- A three-wheeled forklift needs a stop under each rear corner that lands on the floor before the truck can tip sideways.
- Datum: the middle of the seat, 40 mm above the floor, facing down.
- The seat is a stack of shims, 40 wide, under the edge of a 40 mm chassis plate. The plate ends 75 behind the datum and runs on well ahead.
- Two M10 threads in the plate, 56 ahead of and behind the datum, pass through the shims' slots.
- Gap to the floor in normal running: 15 mm. Shims are taken out as the drive tyre wears.
- Load on landing: 20 kN steady, 40 kN with the drop.
- It may meet floor joints and scraps while the truck drives forwards or backwards.
- 400 a year.

With 40 mm under the seat and a 15 mm gap, the foot is 25 high. It has to slide over a joint in both directions, so its sole lies between two ramps that rise 15 in 22.5. The corners between them are rounded by 20, which leaves about 28 mm of flat sole.

The profile is cut from 25 mm S355 plate, and the two 11 mm screw holes are drilled through its edge. Cutting it this way gives both ramps without milling.

The ears are 10 thick, and the foot is 140 long overall. A button head on an ear stays 9.5 mm higher above the floor than the sole, so the ramp is the first to meet anything up to 24.5 mm high. A taller scrap strikes the leading head or the end of the ear, and both screws must be checked after such a knock.

Spread over the whole sole, the steady load presses 20,000 / (28 × 25) = 29 MPa on the floor, and a hard landing twice that. But the truck leans about 1.5° before the foot lands (15 mm in some 570), so the sole's outer edge is 0.6 mm lower than its inner one and takes the load first, at a much higher pressure. It can chip concrete, which I accept for a rare event.

CAD program (CadQuery, mm):

```python
"""Tip foot. A sole between two ramps; the screws' heads lie on the ears, farther from the floor than the sole. x runs along the truck, z down from the seat."""

import cadquery as cq

GROUND = 50
TIP_GAP = 15
TIP_FOOT, TIP_SOLE, TIP_EAR, TIP_PITCH = (140, 25), 40, 10, 112  # length and width, the sole's length, the ears' thickness, the screws
SHIM_T, SHIMS = 2, 5  # one comes out from over each foot for every 2 mm that the drive tyre wears
CLEARANCE = {3: 3.4, 4: 4.5, 5: 5.5, 6: 6.6, 8: 9, 10: 11, 12: 13.5, 16: 17.5, 20: 22, 24: 25}

(length, width), height = TIP_FOOT, GROUND - SHIMS * SHIM_T - TIP_GAP
right = [(length / 2, 0), (length / 2, TIP_EAR), (TIP_SOLE / 2 + 1.5 * (height - TIP_EAR), TIP_EAR), (TIP_SOLE / 2, height)]

part = (
    cq.Workplane("XZ")
    .polyline(right + [(-x, z) for x, z in right[::-1]])
    .close()
    .extrude(width / 2, both=True)
    .edges("|Y")
    .edges(">Z")
    .fillet(20)
)

# Clearance holes for the screws
eyes = cq.Workplane("XY").rarray(TIP_PITCH, 1, 2, 1).circle(CLEARANCE[10] / 2).extrude(TIP_EAR)

result = part.cut(eyes)
```
